Two posts carry the front of a cleaning robot's deck, where a towing handle is hinged, above the shelf that bears the water tanks.

Datum: the shelf's top face, on the post's axis.
- The shelf is 5 mm thick. An M6 × 16 screw comes up through it.
- The underside of the deck's steel spine lies at 157 mm. An M6 × 50 screw comes down through the handle's fork and the deck, and reaches 12 mm below that face.
- The two posts stand 77 mm apart.
- A 200 N pull on the handle, 532 mm above the shelf, is carried by these posts and a pair 431 mm behind them. Count on 250 N up or down on one post, and 100 N sideways at its top.
- A camera lead passes 10 mm behind the axis.
- Indoors, with occasional spills.
- 400 a year.

The sideways force decides the section. Held square at both ends, the post bends with 100 N × 157 / 2 = 7.9 N·m. In 14 mm round bar, less the 6 mm thread, that is about 30 MPa, which aluminium 6061-T6 bears easily. The 250 N along the axis adds 2 MPa. At 7 mm radius the post also keeps 3 mm from the lead.

So the post is plain bar, sawn and faced to 157 mm. The faces must be square, because they hold the post upright once the screws are tight.

Both ends have the same M6 thread, 16 mm deep, with 3 mm of drilled hole under it. The lower screw reaches 11 mm in and the upper one 12, so neither meets the bottom, and the post can go in either way up.

CAD program (CadQuery, mm):

```python
"""Front deck post."""

import cadquery as cq

WALL = 3
SLOT_Z1 = 422
HOOD_TOP_Z = 593
SPINE_T = 6
SPINE_Z = HOOD_TOP_Z - WALL - SPINE_T
SHELF_T = 5
TANK_Z = SLOT_Z1 + SHELF_T
POST_D = 14
POST_THREAD = (6, 16)
PITCH = {3: 0.5, 4: 0.7, 5: 0.8, 6: 1, 8: 1.25, 10: 1.5, 12: 1}  # by thread diameter; M12 x 1 is a fine thread


def tapped(body, end, d, depth):
    """A blind thread, with three pitches of drilled hole under it."""
    return (
        body.faces(end)
        .workplane(origin=(0, 0, 0))
        .hole(d, depth)
        .faces(end)
        .workplane(origin=(0, 0, 0))
        .hole(d - PITCH[d], depth + 3 * PITCH[d])
    )


d = POST_D
length = SPINE_Z - TANK_Z
threads = POST_THREAD

bar = cq.Workplane("XY").circle(d / 2).extrude(length)
bar = tapped(bar, "<Z", *threads)
bar = tapped(bar, ">Z", *threads)

result = bar
```
